The end walls of a pool cleaner's debris basket need a filter that is built into the plastic when the basket is moulded.

- Each end wall has four windows, in two columns and two rows. Together they span 70 mm in width and 137 mm in height, with a 5 mm bar between the columns and a 6 mm bar between the rows.
- The wall is 2.2 mm thick and flat over a width of 84 mm; beyond that it curves into the corners.
- The filter must stop grains of 0.15 mm and let water through freely.
- A clogged filter bears 0.07 bar from inside, and must not pull out of its frame.
- It meets molten polypropylene once, then chlorinated water, sand and a garden hose for years.
- Two per basket, 120,000 a year.

One panel for all four windows is simpler to place in a mould than four small ones, and the bars then hold it in the middle as well.

It measures 80 x 145 mm. That gives the plastic 5 mm to grip at the sides and 4 mm at top and bottom, and still keeps the cloth on the flat of the wall, where it lies without folds. The corners are rounded by 2 mm.

Woven polyester with 0.1 mm openings stops the 0.15 mm grains with some margin. It also melts at about 255 °C, while polypropylene can be moulded at some 220 °C. At 0.5 mm the cloth takes up less than a quarter of the wall, so enough plastic remains behind it.

The panel is flat and has no holes, so a steel-rule die cuts it in one stroke.

The part in CadQuery (millimetres):

```python
"""Short mesh."""

import cadquery as cq

BASKET_DEPTH = 116
BASKET_CORNER = 16
STEP_Z = 192
MESH = 0.5
WINDOW_ROWS = ((46, 113), (119, 183))

mesh_half = BASKET_DEPTH / 2 - BASKET_CORNER - 2
v0 = WINDOW_ROWS[0][0] - STEP_Z - 4
v1 = WINDOW_ROWS[1][1] - STEP_Z + 4

mesh = (
    cq.Workplane("XY")
    .center(0, (v0 + v1) / 2)
    .rect(2 * mesh_half, v1 - v0)
    .extrude(MESH)
    .edges("|Z")
    .fillet(2)
)

result = mesh
```
